Four bell cranks raise and lower a mower's deck. Each turns on a fixed pivot, is pulled by a tie bar and carries one corner of the deck.

With the pivot as datum, x to the rear and z up, the tie pin is at (25.3, 78.0) and the deck pin at (188.4, −50.5) mm. From there the crank swings 21° up and 35° down.

All three pins run in bought bronze bushes, 22 mm outside with a slight press fit. Those at pivot and tie pin are 25 mm long and sit between faces 25.5 mm apart; the deck's is 20 mm long.

If one corner of the deck jams, the tie pin takes an actuator's full 3,000 N square to its arm. Across a steep bank the deck pin also takes 160 N sideways. Grass juice, water and dust are constant. Production is 2,400 a year.

All three pins lie in one plane, so the crank can be a flat plate: laser cut from 10 mm mild steel S235, with the bush seats drilled and reamed in one jig to keep their centres true.

The arms come out at 82 and 195 mm. Both are 34 mm wide with round ends, which leaves 6 mm round each 22 mm seat. At the pivot the boss is 42 mm across and leaves 10 mm.

The jam gives 3,000 N × 82 mm = 246 N m. Through the pivot hole, counting only the boss, that is 98 MPa. A web fills the corner between the arms and stiffens it where they would otherwise meet in a notch.

The thickness comes from the side load. 160 N at 195 mm bends the plate the weak way, and at the pivot hole 10 mm keeps that near 94 MPa. It also gives each bush 10 mm of seat, while the rest of its length stands out of the plate. The seats stay masked when the crank is coated.

CAD program (OpenSCAD, mm):

```openscad
// Crank.

$fn = 96;

short_arm = 82;
short_lean = 18;
long_arm = 195;
long_drop = 15;
crank_t = 10;
bush_seat = 22;
arm_w = 34;
hub_r = 21;

up = 90 - short_lean;
down = -long_drop;

function polar(radius, degrees) = radius * [cos(degrees), sin(degrees)];
function beside(point, angle, r) = point + polar(r, angle);

tie_pin = polar(short_arm, up);
ear_pin = polar(long_arm, down);

module arm(length, angle) {
    rotate(angle)
        hull()
            for (x = [0, length])
                translate([x, 0])
                    circle(d = arm_w);
}

module profile() {
    difference() {
        union() {
            arm(short_arm, up);
            arm(long_arm, down);
            circle(r = hub_r);

            // web between the arms
            polygon([
                [0, 0],
                beside(polar(110, down), down + 90, arm_w / 2),
                [42, 22],
                beside(polar(50, up), up - 90, arm_w / 2)
            ]);
        }

        for (pin = [[0, 0], tie_pin, ear_pin])
            translate(pin)
                circle(d = bush_seat);
    }
}

rotate([90, 0, 0])
    linear_extrude(height = crank_t, center = true)
        profile();
```
